We need 200,000 a year of a double gear for the wheel drive of a small toy. It turns freely on a fixed 2 mm steel pin, between seats at z = 17.65 and z = 24.55 mm along that pin. It is driven by a 10-tooth pinion of module 0.5, profile shift +0.3, with its axis 13 mm away and its teeth from z = 17.1 to 20.5. It drives two 32-tooth gears of module 0.75, unshifted, 17.25 mm away, with teeth from z = 21.3 to 24.3. A larger gear on the driving pinion's axis fills the space below z = 17.1. The output is 0.04 N m at stall, and one of the two driven gears may take it all. It runs in grease at up to 800 rpm.

The centre distances settle the teeth. At module 0.5, 13 mm needs 52 teeth in all, so the wheel has 42. At module 0.75, 17.25 mm needs 46, so the pinion has 14. The driver is shifted by +0.3 on standard centres, so the wheel takes −0.3.

I mould both in one piece of acetal, which runs on a steel pin without a bush. The wheel spans z = 17.9 to 20.5, clear of the big gear below and of the driven gears above. The pinion runs on to z = 24.3, which leaves 0.25 mm of play at each seat.

At stall the pinion's teeth carry 40 / 5.25 = 7.6 N. Over 3 mm of contact, with a form factor of 0.28, that is 7.6 / (3 × 0.75 × 0.28) = 12 MPa, low for acetal.

A solid pinion would shrink more than the wheel. A ring-shaped recess 4.9 mm deep, cored from the wheel's side, leaves walls of about 1 mm inside the teeth and round the 2.15 mm bore. The wheel's web is 1.5 mm.

CAD program (CadQuery, mm):

```python
"""Second gear."""

import math
import cadquery as cq

PIN_BORE = 2.15
LAYERS = [(14.5, 17.1), (17.9, 20.5), (21.3, 24.3), (25.1, 29)]
FINE = 0.5
COARSE = 0.75
SECOND = 42
CENTRE = 14
SHIFT, THINNING = 0.3, 0.15  # profile shift, outward on the driving pinion and inward on the wheel; backlash, in modules


def turned(profile):
    """A profile of (radius, z) points, turned about z."""
    return cq.Workplane("XZ").polyline(profile).close().revolve(360, (0, 0, 0), (0, 1, 0))


def teeth(count, module, shift, z):
    """Involute teeth of 20 degrees, one on +x. Pinions are shifted outward and topped; their wheels carry the backlash."""
    pitch, angle, pinion = module * count / 2, math.radians(20), shift > 0 and count < 17
    base, root, tip = pitch * math.cos(angle), pitch - module * (1.25 - shift), pitch + module * (0.85 + shift if pinion else 1 + shift)
    thick = math.pi / 2 + 2 * shift * math.tan(angle) - THINNING * (0.3 if pinion else 1.2 if shift < 0 else 0.8)
    start = base if base - root > 0.3 * module else root

    def involute(a):
        return math.tan(a) - a

    def half(r):
        return thick / count + involute(angle) - involute(math.acos(min(base / r, 1)))

    outline = cq.Workplane("XY", origin=(0, 0, z))
    for k in range(count):

        def spot(r, side):
            turn = 2 * math.pi * k / count + side * half(r)
            return (r * math.cos(turn), r * math.sin(turn))

        outline = outline.lineTo(*spot(root, -1)) if k else outline.moveTo(*spot(root, -1))
        if start > root:
            outline = outline.lineTo(*spot(start, -1))
        outline = (
            outline.threePointArc(spot((start + tip) / 2, -1), spot(tip, -1))
            .lineTo(*spot(tip, 1))
            .threePointArc(spot((start + tip) / 2, 1), spot(start, 1))
        )
        if start > root:
            outline = outline.lineTo(*spot(root, 1))
    return outline.close()


def web_recess(rim, hub, z, deep):
    """A ring recess in a gear's web, deep along z from the face at z."""
    return turned([(hub, z), (rim, z), (rim - 0.2, z + deep), (hub + 0.2, z + deep)])


(z0, z1), z2 = LAYERS[1], LAYERS[2][1]

# The two ring recesses leave the wheel a web of even thickness
web = 1.5
deep = (z1 - z0 - web) / 2
rim, hub = FINE * (SECOND / 2 - 4), COARSE * (CENTRE / 2 + 1.5)

wheel = (
    teeth(SECOND, FINE, -SHIFT, z0)
    .extrude(z1 - z0)
    .cut(web_recess(rim, hub, z0, deep))
    .cut(web_recess(rim, hub, z1, -deep))
)
pinion = teeth(CENTRE, COARSE, SHIFT / 100, z1).extrude(z2 - z1)

# The pin's bore, with its lead-in
lead = 0.3
bore = turned([(0, z0), (PIN_BORE / 2 + lead, z0), (PIN_BORE / 2, z0 + lead), (PIN_BORE / 2, z2), (0, z2)])

groove = turned([(2.2, z0), (3.3, z0), (3.1, z2 - 1.5), (2.3, z2 - 1.5)])

result = wheel.union(pinion).cut(bore).cut(groove)
```
